Stacked 48 mm high, 96 of these sheets form the outer ring of a servo motor's stator and return its magnetic flux, which alternates at up to 333 Hz. All sizes are from the shaft's axis. Inside, twelve equally spaced steel teeth, 4.2 mm wide, end at 25.315 mm radius and must be held against 3.8 N m; the rotor has eight poles, so neighbouring teeth's fluxes run a third of a cycle apart, and the ring between two teeth carries up to 1/√3, or 0.58, of a tooth's peak flux. The coils between them end in flats at 24.45 mm. Outside, an aluminium housing bored 55 JS7 is shrunk on and must still grip at 110 °C. The shrinking fixture has to find the angle of one tooth. At 20,000 motors a year this makes 1.92 million sheets.

Flux changes direction hundreds of times a second, so the ring is stamped from 0.5 mm electrical steel coated with bonding varnish.

The inside has twelve flats at 24.5 mm, 0.05 mm clear of the coils. In each a notch 4.2 mm wide and 0.8 mm deep takes a tooth. Its floor at 25.3 mm presses on the tooth by 0.015 mm. At 3.8 N m each notch flank carries about 13 N over 38 mm², or 0.33 MPa.

Between teeth the ring is thinnest where two flats meet: 27.55 - 25.36 = 2.19 mm. To saturate no sooner than the teeth it would need 4.2 / √3 = 2.42 mm, so its flux density peaks 11% above theirs and it saturates first. The flux it then turns away goes the other way round the ring, where there is room: shared evenly, no part has to carry more than half a tooth's peak flux, which takes 2.1 mm.

The rim is ground to 55.1 js6, at least 0.075 mm tight in the bore. At 110 °C about 0.02 mm remains. A round notch 1 mm deep clocks the stack. It lies behind a tooth, where the tooth's own end adds iron.

CAD program (build123d, mm):

```python
"""Yoke lamination."""

import math
from build123d import *

SHEET = 0.5
TEETH = 12
TOOTH_W = 4.2
YOKE_R = 24.5
TOOTH_R = 25.3
STATOR_SEAT_D = 55
STATOR_D = STATOR_SEAT_D + 0.1  # shrink fit: the aluminium housing still grips when it is hot
LEAD_ANGLE, CLOCK_NOTCH_D = 240, 2  # the tooth where the power wires leave the winding; the shrinking fixture clocks the stator by a notch behind it


def lean(length, angle):
    return length * math.tan(math.radians(angle))


def polar(radius, angle):
    return radius * math.cos(math.radians(angle)), radius * math.sin(math.radians(angle))


def turned(points, angle):
    c, s = polar(1, angle)
    return [(x * c - y * s, x * s + y * c) for x, y in points]


def around(points, count):
    return [p for k in range(count) for p in turned(points, 360 * k / count)]


def outline(points):
    """A sketch through corners (x, y), or (x, y, radius) where they are rounded."""
    with BuildSketch() as sketch:
        with BuildLine():
            Polyline(*[p[:2] for p in points], close=True)
        make_face()
        for x, y, radius in (p for p in points if len(p) == 3):
            fillet(sketch.vertices().sort_by_distance((x, y, 0))[0], radius)
    return sketch.sketch


def yoke_corners():
    """A flat for each bobbin, with a notch that keys the tooth."""
    w = TOOTH_W / 2
    return around([(YOKE_R, -lean(YOKE_R, 180 / TEETH)), (YOKE_R, -w), (TOOTH_R, -w), (TOOTH_R, w), (YOKE_R, w)], TEETH)


CLOCK_NOTCH = polar(STATOR_D / 2, LEAD_ANGLE)

with BuildPart() as yoke:
    with BuildSketch():
        Circle(STATOR_D / 2)
        add(outline(yoke_corners()), mode=Mode.SUBTRACT)
        with Locations(CLOCK_NOTCH):
            Circle(CLOCK_NOTCH_D / 2, mode=Mode.SUBTRACT)
    extrude(amount=SHEET)

result = yoke.part
```
